Fingers turn this knob to open and close the air vent of a vacuum oven, with up to 150 N mm over three turns. It sits on a steel stem whose knurled end is 7 mm in diameter and 9 mm long, behind which a 10 mm shoulder stops it. Air enters the valve through a 3 mm bore along the stem's axis, so the knob must leave that way open to the room. It stays near room temperature, and 1,000 are needed a year.

At a diameter of 22 mm, the full torque asks for 150/11, or about 14 N at the rim, which is easy for two fingers. The knob is 14 mm long.

I turn it from acetal bar. At 1,000 a year a plain round part doesn't justify a mould, and acetal is tough enough to be pressed on a knurl without cracking. The hole at the back is 6.9 mm for the 7 mm stem, so the knurl bites and carries the torque without a screw. It is 10 mm deep: the knob meets the stem's shoulder before the stem reaches the bottom.

A 3 mm hole through the face continues the stem's bore and lets the air in. The front edge is rounded by 2 mm for the fingers.

The part in build123d (millimetres):

```python
"""Vent knob."""

from math import radians, tan
from build123d import *

KNOB_D = 22
KNOB_H = 14
KNOB_SEAT = 10
VENT_BORE = 3
UP = (Align.CENTER, Align.CENTER, Align.MIN)
CUT = Mode.SUBTRACT


def facing(z_dir, x_dir):
    return lambda x=0, y=0, z=0: Plane((x, y, z), x_dir, z_dir).location


down = facing((0, 0, -1), (1, 0, 0))


def turned(*points):
    """The solid inside an outline of (diameter, z) points that begins and ends on the axis."""
    with BuildPart() as part:
        with BuildSketch(Plane.XZ):
            Polygon((0, points[0][1]), *[(d / 2, z) for d, z in points], *([(0, points[-1][1])] if points[-1][0] else []), align=None)
        revolve(axis=Axis.Z)
    return part.part


def drilled(d, depth, tap=0, tap_depth=0):
    """The room of a blind hole under z = 0, with its drill point and its thread."""
    mouth = [(tap, 0), (tap, -tap_depth), (d, -tap_depth)] if tap else [(d, 0)]
    return turned(*mouth, (d, -depth), (0, -depth - d / 2 / tan(radians(70))))


def ring(outside, bore, h):
    with BuildPart() as part:
        Cylinder(outside / 2, h, align=UP)
        Hole(bore / 2)
    return part.part


KNOB_BORE = 6.9

with BuildPart() as knob:
    add(ring(KNOB_D, VENT_BORE, KNOB_H))
    fillet(knob.edges().group_by(Axis.Z)[-1].sort_by(SortBy.RADIUS)[-1], 2)
    add(down() * drilled(KNOB_BORE, KNOB_SEAT), mode=CUT)

result = knob.part
```
